This plate is the roof of a small camera quadcopter and carries the pilot's battery and action camera, 350 g together. At full thrust they press on it with 17 N.

The datum is the plate's centre, with y to the rear. It stands on four 5 mm posts tapped M3, at (±16.4, ±43.5) mm. A battery strap goes round its middle and must not creep forward or back. A 22 mm square heat sink sits 8 mm below the centre and needs air.

In front, a camera with an 18.4 mm lens cap tilts up to 60° between the posts, so keep the plate behind an arc from y = -35 on the centreline to y = -38 at 7.5 mm either side. Provide for a 1/4-36 SMA antenna socket on the centreline near the rear.

Dry outdoor use, 500 a year. No carbon fibre in our shop, and no money for tooling.

Without tooling, a flat plate routed from 2 mm phenolic laminate is the cheapest answer, and it doesn't screen an antenna.

Four round ears of 7.6 mm sit on the posts. Between them the plate is 42 mm wide at its shoulders and 33.6 mm at the waist, so the strap lies in a hollow and can't creep. The front edge is scooped back to y = -35 for the camera. A 6.5 mm hole at y = 34 takes the SMA socket, with two small tie holes behind it.

Windows save weight. The battery lies over most of them, so the heat sink gets its air from the sides, through the 8 mm gap. The windows also set the strength. Beside the arrow-shaped window, near y = -12, only two strips of 4 mm carry the plate. With 17 N at the centre, the moment there is 8.5 x 31.5 = 268 N mm, and the stress 268 / (8 x 2² / 6) = 50 MPa. That is about half of what the laminate bears. I would not open that window further.

CAD program (CadQuery, mm):

```python
"""Top plate. The pilot's battery lies on it, held by its own strap round the waist; 8 mm stay free underneath for the strap."""

import math
import cadquery as cq

SIDES = (-1, 1)
PLATE_T = 2
POST_X = 16.4
POST_Y = 43.5
EAR_D = 7.6
M3_HOLE = 3.2
TIE_HOLES, TIE_HOLE_D = (8, 38.9), 1.5
SMA_Y, SMA_D = 34, 6.5  # takes an SMA antenna socket, 1/4-36, where the battery leaves room for one
EAR = (POST_X, POST_Y, EAR_D / 2)
TOP_HALF = [(0, -48, -13), (POST_X, -POST_Y, EAR_D / 2), (13.1, -29, 8), (86.8, -1, -70), (13.1, 28, 8), EAR, (0, 57.4, -17.5)]
TOP_ARROW_HALF = [(0, 23.5, 1), (4.2, -5.5, 3), (10.2, -15.4, 1), (13.3, -10.6, 0.8), (18.6, -33, 0.9), (16.4, -33.4, 0.9),
                  (12, -20.4, 3), (5.7, -14.4, 1.5), (0, -19.4, 2)]
TOP_BAT_HALF = [(0, -26.4, 0.5), (5.8, -20.2, 1.5), (9.8, -24.4, 5), (11, -32.6, 0.8), (0, -29.4, 30)]
TOP_DIAMONDS = [[(12, 39, 0.8), (18, 28.5, 1.5), (16, 23, 0.8), (8, 32, 0.8)], [(-12, 39, 0.8), (-18.2, 28.5, 1.5), (-16.8, 23.6, 0.8), (-9, 33.8, 0.8)]]
TOP_WINDOW = [(-7.6, 33, 0.8), (-4.2, 29, 1.5), (-10.3, -9.8, 0.8), (-14.2, -6.5, 0.8), (-13.8, 8, 40), (-16, 22, 0.8)]
TOP_GILL = [(5.4, 32.4, 0.8), (10, 24.4, 15), (15.4, 20.8, 0.8), (14.8, 17.6, 0.8), (9.4, 21.4, 15), (5.8, 26.4, 0.8)]
TOP_SLOTS = [((6.6, 20), (14.6, 14)), ((7.6, 12.8), (14.2, 9.2)), ((8.5, 6), (14.2, 3.4)), ((9.3, -0.2), (14.2, -1.8))]
TOP_SLOT_H = 3


def chain(arcs):
    """A closed wire that runs through arcs (start, middle, end), with a straight line from each to the next."""
    here = arcs[0][0]
    path = cq.Workplane("XY").moveTo(here.x, here.y)
    for start, middle, end in arcs:
        if (start - here).Length > 1e-6:
            path = path.lineTo(start.x, start.y)
            here = start
        if (end - start).Length > 1e-6:
            path = path.threePointArc((middle.x, middle.y), (end.x, end.y))
            here = end
    return path.close()


def outline(corners):
    """A closed wire through corners (x, y, radius); two roundings that would overlap share their side."""
    points, count = [cq.Vector(x, y) for x, y, _ in corners], len(corners)
    ways = [((points[k - 1] - p).normalized(), (points[(k + 1) % count] - p).normalized()) for k, p in enumerate(points)]
    halves = [back.getAngle(on) / 2 for back, on in ways]
    wanted = [corner[2] / math.tan(half) for corner, half in zip(corners, halves)]
    arcs = []
    for k, (p, (back, on), half) in enumerate(zip(points, ways, halves)):
        leg = wanted[k] * min(1, *[(points[n] - p).Length / (wanted[k] + wanted[n] + 1e-9) for n in (k - 1, (k + 1) % count)])
        arcs.append((p + back * leg, p + (back + on).normalized() * (leg * (1 - math.sin(half)) / math.cos(half)), p + on * leg))
    return chain(arcs)


def belt(circles):
    """A closed wire that runs anticlockwise round circles (x, y, radius) like a belt; a negative radius is a hollow."""
    def heading(a, b):
        return math.atan2(b[1] - a[1], b[0] - a[0]) + math.asin((a[2] - b[2]) / math.dist(a[:2], b[:2]))
    arcs = []
    for k, (x, y, r) in enumerate(circles):
        come, go = heading(circles[k - 1], circles[k]), heading(circles[k], circles[(k + 1) % len(circles)])
        sweep = (go - come) % math.copysign(math.tau, r)
        arcs.append(tuple(cq.Vector(x + r * math.sin(t), y - r * math.cos(t)) for t in (come, come + sweep / 2, go)))
    return chain(arcs)


def both_sides(half):
    return half + [(-x, y, r) for x, y, r in reversed(half) if x]


def square(x, y):
    return [(-x, -y), (x, -y), (x, y), (-x, y)]


h = TOP_SLOT_H / 2
slots = [[(x0, y0 + h, 0.8), (x1, y1 + h, 0.8), (x1, y1 - h, 0.8), (x0 + 0.4, y0 - h, 0.8)] for (x0, y0), (x1, y1) in TOP_SLOTS]
windows = [both_sides(TOP_ARROW_HALF), both_sides(TOP_BAT_HALF), *TOP_DIAMONDS, TOP_WINDOW, TOP_GILL, *slots]
plate = belt(both_sides(TOP_HALF)).extrude(PLATE_T)
for window in windows:
    plate = plate.cut(outline(window).extrude(PLATE_T))

holes = [
    (square(POST_X, POST_Y), M3_HOLE),
    ([(0, SMA_Y)], SMA_D),
    ([(side * TIE_HOLES[0], TIE_HOLES[1]) for side in SIDES], TIE_HOLE_D),
]
for places, diameter in holes:
    plate = plate.cut(cq.Workplane("XY").pushPoints(places).circle(diameter / 2).extrude(PLATE_T))

result = plate
```
